- Ties a benchtop plate stacker to the baseplate in which the neighbouring reader's feet stand, so that the two keep their places.
- x from the stacker's middle, y from its front, z from the bench, in mm.
- Stacker's left wall: outer face x -95, lower edge z 26. Behind its clearance holes, M4 threads at y 70, 190 and 310, z 30.5.
- Baseplate: a flat band, top at z 7, from x -141 to -94, with M4 threads at x -110, y 40 and 330.
- On installation the baseplate is set to the stacker by at least 3.5 mm each way in y and 1.5 mm in x, then locked.
- Reader's underside: z 12, from x -138 outward.
- If somebody shoves the reader, the joint drags the stacker along: 180 N of weight at an assumed friction of 0.8, so 144 N.
- Spills, 70% ethanol. 500 a year.

An upright wall and a level band call for an L: 2 mm 5052-H32, laser-cut, bent once and anodised. It is 309 mm long, which takes in all three wall screws and both baseplate screws.

The adjustment is in two slots of 7.5 x 11.5 mm. Round a 4 mm screw they give 1.75 mm each way in x and 3.75 mm in y. Wide washers bridge them.

The level leg lies on the band from z 7 to 9, which keeps 3 mm under the reader. The upright leg rises to z 40, past the screws at 30.5.

A shove of 144 N acts at z 8, 22.5 mm below those screws. It bends the upright leg by 144 x 22.5 = 3,240 N mm. Across the screw holes the section modulus is 295 x 2² / 6 = 197 mm³, so the stress is 16 MPa if the load spreads over the length. Even three times that would be well within what this sheet bears.

The part in build123d (millimetres):

```python
"""Dock angle."""

from build123d import *

SUB = Mode.SUBTRACT
UP, DOWN, RIGHT, LEFT, REAR, FRONT = (0, 0, 1), (0, 0, -1), (1, 0, 0), (-1, 0, 0), (0, 1, 0), (0, -1, 0)
BOTH = (-1, 1)
WASHER = {3: 0.5, 4: 0.8}
Y_ARM, Y_IN, Y_OUT = 89, 252, 383  # middle of the plate under the arm, in the input bay and in the output bay
X_READER = -220
SHEET, SIDE_T, HALF = 1.5, 3, 95  # panels, walls, half the width over the walls
Y_FRONT, Y_BACK = 17.5, 509
FLOOR_Z0, FLOOR_Z1, EDGE_Z = 26, 34, 30.5  # the floor, and the screws into its edges
FOOT_H = 12
FEET = [(x, y) for x in (-81, 81) for y in (40, 452)]
WALL = 3
X_RIGHT = 120
Y_SEAM = 205
Y_COVER_END = 465
Z_HEM = 67
STUDS = [(x, z) for x in (-58, 58) for z in (85, 128)]
DOCK_T = 2
DOCK_Y = (2, 370)
DOCK_RISE = 5
DOCK_SLOT, DOCK_WASHER = (7.5, 11.5), (16, 1.2)  # the reader is set to the gripper in these slots
CUP_X = -188
CUP_Y = (24, 348)
DECK_LEDGE = 164.5
BAY_L = 138
BAY_W = 115
Z_HOUSING = DECK_LEDGE + SHEET
PAWL_WEB = 138.5
PAWL_SETTER = (87, 9.5)  # the set screw that stops the shut pawl, and so sets its tip to a gauge
PULL_SOLENOID_HOLES = 15  # between the two holes, along x
SOLENOID_STROKE, SOLENOID_EYE, LINK_PIN = 1.7, 23.3, 2  # the part of the stroke that is used; the cross hole, drawn in
SOLENOID_Z = PAWL_WEB + LINK_PIN / 2 - SOLENOID_EYE - SOLENOID_STROKE
MAG_T = 2
BORE_L = 128.8
MAG_Z0 = 188
MAG_X = BORE_L / 2 + MAG_T
FOOT_X = (46, 64)
FOOT_Y = 53.5
BAR_X = BAY_L / 2 - 0.2
BAR_Y = BAY_W / 2 - 0.25
CROSSBAR = (72, 184.5)
HOOK_PIVOT = (51.5, 162.5)
HANDLE_Z = 471
PIVOT_L = 4
RAIL_X = -46
RAIL_Y = 236
RAIL_H = 24
BLOCK_HOLES = (19, 15)
OVERRUN = 2
SHUTTLE_Z0, SHUTTLE_Z1, SHUTTLE_HALF, Y_SCREW_Z = FLOOR_Z1 + RAIL_H, FLOOR_Z1 + RAIL_H + 5, 33, 82
Y_STOPS = (Y_ARM - OVERRUN - SHUTTLE_HALF, Y_OUT + OVERRUN + SHUTTLE_HALF)
NUT_BLOCK = 24
LIFT_ROD_Y = 31
LIFT = 53.5
NEST_Z0 = 119
NEST_Z1 = 125
NUT_FLANGE = 3.5
NEMA17 = 15.5
RAM_Z0 = SHUTTLE_Z1 + 0.3 + NUT_FLANGE
LIFT_STOP_Z, STOP_WASHER = NEST_Z0 - 26, (12, 1)  # the shoulders under the lift's bushes, and what meets them
NEST_SINK, HEAD_SINK = (8.5, 2.5), (6.5, 1.8)  # counterbores: the guide rods float on their screws until these are tightened
BEAM_T = 6
END_T = 8
BEAM_Y = (27, 151)
ARM_X = (-266, 80)
ARM_RODS, X_SCREW, X_STOPS = [(41, 181), (140, 176)], (131.5, 196), (X_READER - 3, 3)
SLAB_X = (33, 63)
HEAD_Z0 = 150
ROOF_Z = (174, 179)
DROP_X = 48
DROP_Y = 96
DROP_RODS = (74, 118)
GRIP_Z = 161
GRIP_WALL = (103, 109)
JAW_IN = 27
JAW_FLAG = (-26.5, 165)
LINK_L = 20
LINK_T = 2
STANDOFF = 10
CHAIN_X = 28.5
BRACKET_Y = 72
TRAY_X = -92
TRAY_Y = (44, 52)
TRAY_Z = (194, 200)
CLIP_LEGS = 2.4
CLIP_GRIP = CLIP_LEGS + WASHER[4]
BOARD_Z = 40
BOARD_T = 1.6
BOARD_HOLES = [(44, 285), (85, 285), (86, 372), (86, 408), (44, 485), (86, 485)]


def at(point, way=UP, x=None):
    """A place whose z axis points along way."""
    return Plane(point, x_dir=x, z_dir=way).location


def pair(x, y, z, way=UP):
    """Four places, mirrored in x and y."""
    return [at((i * x, j * y, z), way) for i in BOTH for j in BOTH]


def flange_of_motor(place, half=NEMA17):
    return [place * p for p in pair(half, half, 0)]


HERE, SHUTTLE, CARRIAGE = [Pos()], Pos(0, Y_IN), Pos(X_READER, 0)
BAYS = [Pos(0, Y_IN), Pos(0, Y_OUT)]
SIDES = [bay * Rot(Z=turn) for bay in BAYS for turn in (0, 180)]  # right then left, or rear then front, of each bay
JAWS = [CARRIAGE * Pos(0, Y_ARM) * Rot(Z=turn) for turn in (0, 180)]
CUPS = [Pos(CUP_X, y, DOCK_T) for y in CUP_Y]
Y_MOTOR = at((RAIL_X, Y_STOPS[1] + SIDE_T, Y_SCREW_Z), FRONT)
X_MOTOR = at((ARM_X[0] - END_T, *X_SCREW), RIGHT)
FLOOR_END, SHUTTLE_END = at((CHAIN_X, 220, FLOOR_Z1), UP, FRONT), at((CHAIN_X, -19, SHUTTLE_Z1), UP, FRONT)
TRAY_END, CARRIAGE_END = (at((x, y, sum(TRAY_Z) / 2), REAR, RIGHT) for x, y in ((TRAY_X + 12, TRAY_Y[1]), (0, BRACKET_Y + STANDOFF)))
CHAIN_ENDS = [FLOOR_END, SHUTTLE * SHUTTLE_END, TRAY_END, CARRIAGE * CARRIAGE_END]
SCREWS = {
    "Foot screw": ("ISO4762 M5x25", [at((x, y, FOOT_H - 3.4), DOWN) for x, y in FEET], HERE),
    "Wall screw": ("ISO7380 M4x10", [at((HALF, y, EDGE_Z), RIGHT) for y in (70, 190, 310, 470)] + [at((-HALF, 430, EDGE_Z), LEFT)], HERE),
    "Angle screw": ("ISO7380 M4x12", [at((-HALF - DOCK_T, y, EDGE_Z), LEFT) for y in (70, 190, 310)], HERE),
    "Dock screw": ("ISO4762 M4x8", [at((-110, y, 2 * DOCK_T + DOCK_RISE + DOCK_WASHER[1])) for y in (40, 330)], HERE),
    "Cup screw": ("ISO10642 M3x8", [at((i * 16.5, -i * 16.5, -DOCK_T), DOWN) for i in BOTH], CUPS),
    "Rail screw": ("ISO4762 M4x16", [at((RAIL_X, RAIL_Y - 150 + 60 * i, FLOOR_Z1 + 9.7)) for i in range(6)], HERE),
    "Bracket screw": ("ISO4762 M4x10", [at((RAIL_X + i * 11, y, FLOOR_Z1 + SIDE_T)) for y in (Y_STOPS[0] - 20, Y_STOPS[1] + 20) for i in BOTH], HERE),
    "Shuttle motor screw": ("ISO4762 M3x6", flange_of_motor(Y_MOTOR * Pos(Z=SIDE_T)), HERE),
    "Board screw": ("ISO4762 M3x12", [at((x, y, BOARD_Z + BOARD_T)) for x, y in BOARD_HOLES], HERE),
    "Shield screw": ("ISO7380 M4x8", [at((CHAIN_X, y, FLOOR_Z1 + SHEET)) for y in (305, 470)], HERE),
    "Solenoid screw": ("ISO7380 M3x5", [at((HALF + WASHER[3], 0, SOLENOID_Z + i * PULL_SOLENOID_HOLES / 2), RIGHT) for i in BOTH], SIDES),
    "Deck screw": ("ISO7380 M4x10", [at((i * HALF, y, 159.5), (i, 0, 0)) for i in BOTH for y in (185, 318, 440)], HERE),
    "Pawl block screw": ("ISO4762 M3x16", [at((87, i * 15, DECK_LEDGE)) for i in BOTH], SIDES),
    "Pawl set screw": ("ISO4026 M3x16", [at((*PAWL_SETTER, PAWL_WEB + 16))], SIDES),
    "Beam screw": ("ISO7380 M3x10", [at((i * HALF, y, z), (i, 0, 0)) for y in (24, 154) for i in BOTH for z in (128, 152)], HERE),
    "End plate screw": ("ISO10642 M3x12", [at((x, y, z), way) for y, way in ((BEAM_Y[0] - BEAM_T, FRONT), (BEAM_Y[1] + BEAM_T, REAR))
                                           for x in (ARM_X[0] - END_T / 2, ARM_X[1] + END_T / 2) for z in (168, 186)], HERE),
    "Arm rod screw": ("ISO10642 M4x16", [at((x, y, z), way) for x, way in ((ARM_X[0] - END_T, LEFT), (ARM_X[1] + END_T, RIGHT)) for y, z in ARM_RODS[x > 0:]], HERE),
    "Arm rod setting screw": ("ISO7380 M4x16", [at((ARM_X[1] + END_T, *ARM_RODS[0]), RIGHT)], HERE),  # floats in its hole, so that the rods are set parallel
    "Arm motor screw": ("ISO4762 M3x12", flange_of_motor(X_MOTOR * Pos(Z=END_T)), HERE),
    "Stop screw": ("ISO4762 M4x5", [at((x, BEAM_Y[1], 185), FRONT) for x in (X_STOPS[0] + SLAB_X[0] - 3.5, X_STOPS[1] + SLAB_X[1] + 3.5)], HERE),  # beside the lead screw
    "Panel screw": ("ISO7380 M4x8", [at((x, y, FLOOR_Z0 - SHEET), DOWN) for x, y in ((-15, 32), (45, 32), (80, 95), (80, 165), (80, 215), (80, 290))], HERE),
    "Housing top screw": ("ISO7380 M3x8", [at((i * 40, 452, Z_HOUSING)) for i in BOTH], HERE),
    "Housing rear screw": ("ISO7380 M4x8", [at((i * 60, Y_BACK, EDGE_Z), REAR) for i in BOTH], HERE),
    "Socket panel screw": ("ISO7380 M3x6", [at((X_RIGHT, 500, z), RIGHT) for z in (36.5, 156)], HERE),
    "Front panel screw": ("ISO7380 M4x10", [at((i * 78, Y_FRONT, 133), FRONT) for i in BOTH], HERE),
    "Front cover screw": ("TAPPING 4.2x13", [at((x, Y_FRONT + SHEET, z), REAR) for x, z in STUDS], HERE),
    "Side cover screw": ("ISO7380 M4x10", [at((HALF + WALL, y, z), RIGHT, way) for y, way in ((Y_SEAM - 11, REAR), (Y_COVER_END + 11, FRONT)) for z in (95, 135)], HERE),
    "Corner cover screw": ("ISO7380 M4x10", [at((HALF + WALL, y, Z_HEM - 10), RIGHT, UP) for y in (50, 170)], HERE),
    "Corner top screw": ("ISO4762 M4x14", [at((ARM_X[1], 92, 209), LEFT)], HERE),
    "Left cover screw": ("ISO4762 M4x10", [at((-HALF - WALL, y, 115), LEFT) for y in (180, 340, 445)], HERE),
    "Shuttle screw": ("ISO4762 M5x12", [Pos(RAIL_X) * p for p in pair(*BLOCK_HOLES, SHUTTLE_Z1)], [SHUTTLE]),
    "Nut block screw": ("ISO10642 M4x12", [at((RAIL_X, i * 6, SHUTTLE_Z0), DOWN) for i in BOTH], [SHUTTLE]),
    "Shuttle nut screw": ("ISO4762 M3x10", [at((RAIL_X + i * 8, -NUT_BLOCK / 2 - NUT_FLANGE, Y_SCREW_Z), FRONT) for i in BOTH], [SHUTTLE]),
    "Lift motor screw": ("ISO10642 M3x8", pair(NEMA17, NEMA17, SHUTTLE_Z1), [SHUTTLE]),
    "Guide screw": ("ISO4762 M4x12", pair(10.5, 39, SHUTTLE_Z0, DOWN), [SHUTTLE]),
    "Lift nut screw": ("ISO7380 M3x10", [at((0, i * 8, RAM_Z0 - NUT_FLANGE), DOWN) for i in BOTH], [SHUTTLE]),
    "Ram screw": ("ISO10642 M3x16", [at((i * 8.8, 0, NEST_Z1)) for i in BOTH], [SHUTTLE]),
    "Nest screw": ("ISO7380 M4x12", [at((0, i * LIFT_ROD_Y, NEST_Z1 - NEST_SINK[1])) for i in BOTH], [SHUTTLE]),
    "Lift stop screw": ("ISO7380 M4x8", [at((0, i * LIFT_ROD_Y, LIFT_STOP_Z - LIFT - STOP_WASHER[1]), DOWN) for i in BOTH], [SHUTTLE]),
    "Arm nut screw": ("ISO4762 M3x10", [at((SLAB_X[0] - NUT_FLANGE, X_SCREW[0], X_SCREW[1] + i * 8), LEFT) for i in BOTH], [CARRIAGE]),
    "Drop motor screw": ("ISO4762 M2.5x8", flange_of_motor(Pos(DROP_X, DROP_Y, ROOF_Z[1]), 11.5), [CARRIAGE]),
    "Cable bracket screw": ("ISO7380 M3x8", [at((SLAB_X[0] - SHEET, 58, z), LEFT) for z in (178.5, 186.5)], [CARRIAGE]),
    "Carriage clip screw": ("ISO7380 M4x8", [at((-44, BRACKET_Y, 199), FRONT, RIGHT)], [CARRIAGE]),
    "Wall clip screw": ("ISO7380 M4x10", [at((HALF, 120, 135), RIGHT, FRONT)], HERE),
    "Floor clip screw": ("ISO7380 M4x8", [at((55, y, FLOOR_Z1 + CLIP_GRIP), UP, RIGHT) for y in (250, 170)], HERE),
    "Chain screw": ("ISO10642 M3x8", [at((i * LINK_L / 4, 0, LINK_T)) for i in BOTH], CHAIN_ENDS),
    "Tray screw": ("ISO4762 M3x16", [at((ARM_X[1] + END_T, y, sum(TRAY_Z) / 2), RIGHT) for y in (60, 105)], HERE),
    "Drop rod screw": ("ISO7380 M3x8", [at((DROP_X, y, HEAD_Z0 + HEAD_SINK[1]), DOWN) for y in DROP_RODS], [CARRIAGE]),
    "Flag screw": ("ISO4762 M3x6", [at((JAW_FLAG[0], JAW_IN, JAW_FLAG[1]), FRONT)], JAWS[:1]),
    "Grip motor screw": ("ISO4762 M2x8", flange_of_motor(at((0, GRIP_WALL[1], GRIP_Z), REAR), 8), [CARRIAGE]),
    "Channel screw": ("ISO4762 M3x8", [at((x, j * FOOT_Y, MAG_Z0 + MAG_T)) for x in FOOT_X for j in BOTH], SIDES),
    "Crossbar screw": ("ISO4762 M3x16", [at((i * CROSSBAR[0], BAR_Y, CROSSBAR[1]), REAR) for i in BOTH], SIDES),
    "Hook screw": ("ISO4026 M4x5", [at((i * (BAR_X - 0.5), *HOOK_PIVOT), (i, 0, 0)) for i in BOTH], SIDES),
    "Handle screw": ("ISO7380 M4x6", [at((MAG_X + PIVOT_L, 0, HANDLE_Z), RIGHT)], SIDES),
}
CLEARANCE = {2: 2.4, 2.5: 2.9, 3: 3.4, 4: 4.5, 5: 5.5}


def screw_size(standard):
    kind, size = standard.split()
    return kind, *map(float, size.lstrip("M").split("x"))


def pin(d, z0, z1, places=HERE, mode=Mode.ADD):
    with Locations(*[p * Pos(Z=(z0 + z1) / 2) for p in places]):
        Cylinder(d / 2, abs(z1 - z0), mode=mode)


def drill(places, d, depth):
    pin(d, -depth, 0, places, SUB)


def clear(name, places=None):
    """Clearance holes for these screws."""
    kind, d, length = screw_size(SCREWS[name][0])
    drill(places or SCREWS[name][1], CLEARANCE[d], length)
    if kind == "ISO10642":
        with Locations(*(places or SCREWS[name][1])):
            Cone(0, 1.12 * d, 1.12 * d, align=(Align.CENTER, Align.CENTER, Align.MAX), mode=SUB)


def strip(plane, points, start, end, t=SHEET, radius=None):
    """Sheet that is bent along this middle line, with an inner radius of one thickness."""
    with BuildPart() as solid:
        with BuildSketch(plane.offset(start)):
            with BuildLine():
                FilletPolyline(*points, radius=(radius or t) + t / 2)
            trace(line_width=t)
        extrude(amount=end - start, dir=plane.z_dir)
    return solid.part


XZ = Plane((0, 0, 0), x_dir=RIGHT, z_dir=FRONT)  # offsets count toward the front

x, z = -HALF - DOCK_T / 2, 1.5 * DOCK_T + DOCK_RISE
with BuildPart() as angle:
    add(strip(XZ, [(x, 40), (x, z), (-142, z)], -31, -DOCK_Y[1] + 30, DOCK_T))
    clear("Angle screw")
    with BuildSketch(*map(Plane, SCREWS["Dock screw"][1])):
        RectangleRounded(*DOCK_SLOT, 2)
    extrude(amount=-2 * DOCK_T, mode=SUB)

result = angle.part
```
